Between the two 1.5 mm plates of a drone's flat body, 29 mm apart, a wall on each side keeps the body from twisting; at full diagonal thrust each edge carries about 1 N of shear per millimetre. Measured from the wall's middle, both plates have slots 1.2 mm wide and 15.2 mm long overall, round-ended, centred 50 mm to each side, and 9 mm wire bundles cross the wall's plane about 122 mm to each side. An antenna cable leaves at mid-length and mid-height through a rubber grommet made for a 10 mm hole in 1 mm sheet; the craft flies in drizzle, and 200 walls are needed a year.

Shear of 1 N/mm in a 1 mm sheet is only 1 MPa, so strength is no issue. What counts is an unbroken joint along both edges. I choose 1 mm 7075 sheet, which also suits the grommet, cut by laser and anodised.

The wall is 156 mm long and 29 mm high, so it fills the gap and takes a fillet of epoxy along each plate. It stops almost 40 mm short of the wire bundles at each end.

Two tabs on each long edge, 14 mm long, stand out 1.5 mm. They fit the straight part of the slots and end flush with the plates' outer faces, so the wall finds its place before the glue sets. Chamfers of 0.8 mm on their corners help when the upper plate comes down over all its walls at once. The 10 mm cable hole sits in the centre, so one part serves both sides.

The model, in CadQuery:

```python
"""Side wall."""

import cadquery as cq

PLATE = 1.5
WALL = 1
GAP = 29
SIDE_WALL_HALF = 78
SIDE_TABS = (-50, 50)
TAB_L = 14
TAB_LEAD = 0.8
COAX_HOLE = 10


def wall_outline(half, tabs):
    """Its tabs lead it into both plates, and a fillet of epoxy bonds it along both edges."""
    return (
        cq.Sketch()
        .rect(2 * half, GAP)
        .push([(x, 0) for x in tabs])
        .rect(TAB_L, GAP + 2 * PLATE)
        .reset()
        .clean()
        .vertices(">Y or <Y")
        .chamfer(TAB_LEAD)
        .reset()
    )


wall = (
    cq.Workplane("XY")
    .placeSketch(wall_outline(SIDE_WALL_HALF, SIDE_TABS))
    .extrude(WALL)
    .faces(">Z")
    .workplane(origin=(0, 0, WALL))
    .hole(COAX_HOLE)
)

result = wall
```
